This insulating body of a 150 A, 1000 V right-angle plug (100,000 a year) holds the copper and locks on a panel collar, sealed to IP67. From the crossing of socket axis z and cable axis x, a 9 mm tube rises 18 mm from a half-round 11 mm tongue, below z=0 from x=-6 to 16.5, that runs on as an 11.5 mm barrel; the 17.8 mm collar, bored 13.3, comes down to z=2 round a seal of 10.7 mm bore, 5.6 tall, and its stops land at z=10. A sprung latch, 8.6x6.4 mm, centred at x=10.2, z=4.8, slides 2.1 mm along y and passes on a 150 N pull; an M17x1.5 nut with a 17.15 mm skirt over a 14.5x1.5 O-ring stops at x=21.5, presses a sleeve against the body at x=31.5, and takes 100 N along z at x=57.

One closed moulding in flame-retardant glass-filled nylon avoids a seam that would need its own seal. The copper enters through the neck and the well instead. The well is Ø18 at its floor, which leaves 0.1 mm a side round the collar, and an Ø11 boss inside it stretches the seal by 3%.

The latch pocket has at least 0.1 mm a side. It ends in a narrower slot for the latch's nose and a bore for its spring, and a window in the roof catches the latch's barb.

On the neck an Ø14.9 groove leaves the O-ring 1.125 mm under the skirt, a 25% squeeze. This groove is also the neck's weakest section: 100 N × 35.5 mm over 196 mm³ gives 18 MPa.

Slots in the back, pits in the shoulder and pockets beside the tongue core out thick places that would sink. Bores carry 0.6° of draft, and ribs round the head give the fingers grip.

The part in build123d (millimetres):

```python
"""Elbow housing. Here z starts at its back, so the brief's z=0, on the cable axis, is z=10; x and y are the brief's."""

from math import radians, tan
from build123d import *

DRAFT = 0.6
SLOPE = tan(radians(DRAFT))
PLAY = 0.1  # a side, where mouldings slide
BARREL_D = 11.5
ELBOW_W, ELBOW_H, ELBOW_L = 20.5, 20, 21.5
HEAD_END, HEAD_R, BACK_R = 2, 5.5, 6.8
CABLE_Z = ELBOW_H / 2
SHOULDER_D, FLARE_X, FLARE_D, CORNER_X, CORNER_R = 18.5, 14.5, (22, 27.8), 17.5, 14.4
RIB_R, RIB_H = 0.8, 0.5
GRIP_RIBS = [(13.6, 0.5), (10, 0.5), (6.9, 14.5)]  # height, end
WELL_D, WELL_Z, WELL_LEAD = 18, 11.7, 0.25
STEM_D, STEM_TOP = 11, 17.8  # carries the mating seal
THREAD_D = 17
NECK_L = 10
RING_SEAT = 14.9
RING_GROOVE = 2
PANEL_X, PANEL_Y, PANEL_R, PANEL_DEPTH = (8.6, 16), (0.9, 8.7), 10.6, 0.4
WINDOW_X, WINDOW_Y = (11.3, 14.6), (1.1, 5.1)
DISH_L, DISH_H, DISH_DEPTH = 11.5, 8.6, 0.8
LABEL_X, LABEL, RELIEF = 17.8, (2.2, 8.4), 0.2
BADGE_X, BADGE_Z, BADGE_D, PLATE_Z, PLATE = 9, 15, 5, 10, (8.5, 2.8)
SLOT_X, SLOT, SLOT_PITCH, SLOTS, SLOT_DEPTH, SPINE = 8.5, (1.2, 4.2), 2.5, 5, 2.8, 1.4  # coring in the back
PIT, PIT_PITCH, PIT_DEPTH = (2.4, 4), 11.6, 4  # coring in the shoulder
CHEEK, CHEEK_PITCH, CHEEK_DEPTH = (6.5, 1.8), 15.2, 7  # coring beside the tongue
BUTTON_Z, BUTTON_H, STROKE = 14.8, 6.4, 2.1
PAD_X = 10.7
SLIDER_X, SLIDER_Y = (5.9, 14.5), (-4.1, 9.9)
NOSE_W, NOSE_L = 3.6, 3.2  # the latch's end runs in a slot of its own, so that the collar can't cock the button
LATCH_FLOAT = 0.2
SPRING_X = 12.4
SPRING_Z = 15.8
SPRING_D = 3.6
POCKET_END = SLIDER_Y[0] - STROKE
SPRING_Y = POCKET_END - NOSE_L
COLLAR_L = 13.4
CATCH_W = 2
STOP_L = 5.4
FLANGE_Z = ELBOW_H + STOP_L
LATCH_Z = FLANGE_Z - COLLAR_L + CATCH_W + LATCH_FLOAT
TONGUE_D, TONGUE_X = 11, (-6, 16.5)
TUBE_D = 9


def turned(*outline):
    """A solid about z from (diameter, z) corners."""
    with BuildPart() as solid:
        with BuildSketch(Plane.XZ):
            Polygon(*[(d / 2, z) for d, z in outline], align=None)
        revolve(axis=Axis.Z)
    return solid.part


def drafted(d, length):
    """The diameter that d opens to over a length of draft."""
    return d + 2 * length * SLOPE


def span(xs, ys):
    """A rectangle between two x and two y."""
    return Face(Wire.make_polygon([(xs[0], ys[0]), (xs[1], ys[0]), (xs[1], ys[1]), (xs[0], ys[1])]))


def head_line(radius, end):
    """The elbow seen from above: a round head, and straight flanks to x = end."""
    with BuildLine() as line:
        Line((end, radius), (0, radius))
        CenterArc((0, 0), radius, 90, 180)
        Line((0, -radius), (end, -radius))
    return line.wire()


def terminal_room():
    """What the neck's core leaves: round for the barrel, half round for the tongue."""
    start, step, end = TONGUE_X[0] - 3 * PLAY, TONGUE_X[1] - 1.5 * PLAY, ELBOW_L + NECK_L
    with BuildPart() as room:
        with BuildSketch(Plane.YZ.offset(step)):
            with Locations((0, CABLE_Z)):
                Circle(drafted(TONGUE_D + 2 * PLAY, step - start) / 2)
            add(span((-TONGUE_D, TONGUE_D), (0, CABLE_Z + PLAY + (step - start) * SLOPE)), mode=Mode.INTERSECT)
        extrude(amount=start - step, taper=DRAFT)
        with BuildSketch(Plane.YZ.offset(end)), Locations((0, CABLE_Z)):
            Circle(drafted(BARREL_D + 2 * PLAY, end - step) / 2)
        extrude(amount=step - end, taper=DRAFT)
    return room.part


def button_room():
    """The finger dish and the button's pocket, which ends in the nose's slot and the spring's bore."""
    depth = ELBOW_W / 2 - SPRING_Y
    with BuildPart() as room:
        with BuildSketch(Plane.XZ.offset(-ELBOW_W / 2)), Locations((PAD_X, BUTTON_Z)):
            RectangleRounded(DISH_L, DISH_H, 2)
        extrude(amount=DISH_DEPTH, taper=20)
        with BuildSketch(Plane.XZ.offset(-ELBOW_W / 2)), Locations((sum(SLIDER_X) / 2, BUTTON_Z)):
            Rectangle(drafted(SLIDER_X[1] - SLIDER_X[0] + 2 * PLAY, depth), drafted(BUTTON_H + 2 * PLAY, depth))
        extrude(amount=depth - NOSE_L, taper=DRAFT)
        with BuildSketch(Plane.XZ.offset(-SPRING_Y)):
            add(span((SLIDER_X[0] - PLAY, SLIDER_X[0] + NOSE_W + PLAY), (LATCH_Z - PLAY, BUTTON_Z + BUTTON_H / 2 + PLAY)))
            with Locations((SPRING_X, SPRING_Z)):
                Circle(SPRING_D / 2 + PLAY)
        extrude(amount=-NOSE_L, taper=-DRAFT)
    return room.part


side, cable_axis = ELBOW_W / 2, Location((0, 0, CABLE_Z), (0, 90, 0))
rib_line, thread, end = side + RIB_H - RIB_R, ELBOW_L + RING_GROOVE, ELBOW_L + NECK_L
well = drafted(WELL_D, ELBOW_H - WELL_LEAD - WELL_Z)
with BuildPart() as elbow:
    # Body with a rounded back, flaring to a square before the conical shoulder
    extrude(Face(head_line(side, HEAD_END).close()), ELBOW_H, dir=(0, 0, 1))
    fillet(elbow.edges().group_by(Axis.Z)[0].sort_by(Axis.X)[:-1], HEAD_R)
    with BuildSketch(Plane.YZ.offset(HEAD_END)) as body:
        add(span((-side, side), (0, ELBOW_H)))
        fillet(body.vertices().group_by(Axis.Y)[0], BACK_R)
    extrude(amount=ELBOW_L - HEAD_END)
    with BuildPart():
        extrude(span((FLARE_X, ELBOW_L), (-side, side)), CABLE_Z)
        add(cable_axis * turned((0, FLARE_X), (FLARE_D[0], FLARE_X), (FLARE_D[1], CORNER_X), (FLARE_D[1], ELBOW_L), (0, ELBOW_L)), mode=Mode.INTERSECT)
    add(cable_axis * turned((2 * CORNER_R, CORNER_X), (2 * CORNER_R, ELBOW_L), (SHOULDER_D, ELBOW_L)), mode=Mode.SUBTRACT)
    for height, rib_end in GRIP_RIBS:
        with BuildSketch(Plane.YZ.offset(rib_end)), Locations((rib_line, height)):
            Circle(RIB_R)
        sweep(path=Pos(Z=height) * head_line(rib_line, rib_end))
    # Neck: O-ring groove and thread
    add(cable_axis * turned((0, ELBOW_L), (RING_SEAT, ELBOW_L), (RING_SEAT, thread), (THREAD_D, thread), (THREAD_D, end - 0.8), (THREAD_D - 1.6, end), (0, end)))
    # Coring in the back
    with BuildSketch(), Locations((SLOT_X, 0)), GridLocations(SLOT_PITCH, SLOT[1] + SPINE, SLOTS, 2):
        RectangleRounded(*SLOT, 0.4)
    extrude(amount=SLOT_DEPTH, taper=2, mode=Mode.SUBTRACT)
    with BuildSketch(), Locations((CORNER_X, 0)), GridLocations(0, PIT_PITCH, 1, 2):
        RectangleRounded(*PIT, 0.6)
    extrude(amount=PIT_DEPTH, taper=2, mode=Mode.SUBTRACT)
    with BuildSketch(Plane.XY.offset(ELBOW_H)) as panels:
        add(span(PANEL_X, PANEL_Y))
        Circle(PANEL_R, mode=Mode.SUBTRACT)
        fillet(panels.vertices(), 0.9)
        mirror(about=Plane.XZ)
    extrude(amount=PANEL_DEPTH, dir=(0, 0, -1), mode=Mode.SUBTRACT)
    with Locations((LABEL_X, 0, ELBOW_H)):
        Box(*LABEL, 2 * RELIEF, mode=Mode.SUBTRACT)
    with BuildSketch(Plane.XZ.offset(side)):
        with Locations((BADGE_X, BADGE_Z)):
            Circle(BADGE_D / 2)
        with Locations((BADGE_X, PLATE_Z)):
            Rectangle(*PLATE)
    extrude(amount=RELIEF)
    # Well for the collar, and the socket tube's bore
    add(turned((0, CABLE_Z), (TUBE_D + 1.5 * PLAY, CABLE_Z), (drafted(TUBE_D + 1.5 * PLAY, STEM_TOP - CABLE_Z), STEM_TOP), (STEM_D, STEM_TOP),
               (drafted(STEM_D, STEM_TOP - WELL_Z), WELL_Z), (WELL_D, WELL_Z), (well, ELBOW_H - WELL_LEAD), (well + 2 * WELL_LEAD, ELBOW_H), (0, ELBOW_H)),
        mode=Mode.SUBTRACT)
    with BuildSketch(Plane.XY.offset(WELL_Z)), GridLocations(0, CHEEK_PITCH, 1, 2):
        SlotOverall(*CHEEK)
    extrude(amount=-CHEEK_DEPTH, taper=1, mode=Mode.SUBTRACT)
    add(terminal_room(), mode=Mode.SUBTRACT)
    add(button_room(), mode=Mode.SUBTRACT)
    # Window in which the button's barb catches
    with BuildSketch(Plane.XY.offset(ELBOW_H)):
        add(span(WINDOW_X, WINDOW_Y))
    extrude(amount=BUTTON_Z - ELBOW_H, taper=DRAFT, mode=Mode.SUBTRACT)

result = elbow.part
```
